Each end of a magnet rotor needs a piece that we can drill into to balance it, in two planes. It also closes off the ends of the magnets and gives the glass banding something to start on.

The shaft seat is 25.04 mm, with 4 mm of length at each end of the rotor. Next to the piece is a steel core 44 mm across, carrying arc magnets out to 50 mm; the banding is wound over magnets and end pieces alike and glued to both. The rotor weighs about 1.3 kg and turns at 4,000 rpm. It may reach 140 °C. Whatever goes here must not draw flux away from the magnets. Two per motor, 6,000 a year.

A steel ring would lie close to the magnets' ends and short their flux, so the ring is aluminium, 6061-T6, which also drills cleanly.

The outside is 50 mm, level with the magnets, so the banding runs on without a step. The thickness is the full 4 mm. A flat-bottomed balancing hole 5 mm wide and 3 mm deep, 19 mm from the axis, takes out 0.16 g, or 3 g mm. It needs a flat-ended cutter: an ordinary drill's point is 1.5 mm longer and would run into the steel core. At 4,000 rpm, grade G2.5 allows this rotor about 8 g mm in all, so one hole is a fine enough step and there is room for many.

The bore is 25 mm and presses on with 0.04 mm. Aluminium outgrows the steel shaft by about 0.00029 mm/K on this diameter, so the fit lasts to about 160 °C. The glued band holds the ring as well.

All four edges are broken by 0.5 mm, which leads the ring onto its seat and spares the glass. It is turned from bar, with bore and outside in one chucking, so that it adds little unbalance of its own.

The part in OpenSCAD (millimetres):

```openscad
// Balance ring.

$fn = 192;

LEAD_IN = 0.5;
RING_D = 50;
RING_T = 4;
CORE_SEAT = 25;

// The (r, z) outline of a ring whose four edges are broken.
module ring_section(bore, outside, length, edge) {
    a = bore / 2;
    b = outside / 2;
    polygon([
        [a + edge, 0], [b - edge, 0],
        [b, edge], [b, length - edge],
        [b - edge, length], [a + edge, length],
        [a, length - edge], [a, edge]
    ]);
}

rotate_extrude()
    ring_section(CORE_SEAT, RING_D, RING_T, LEAD_IN);
```
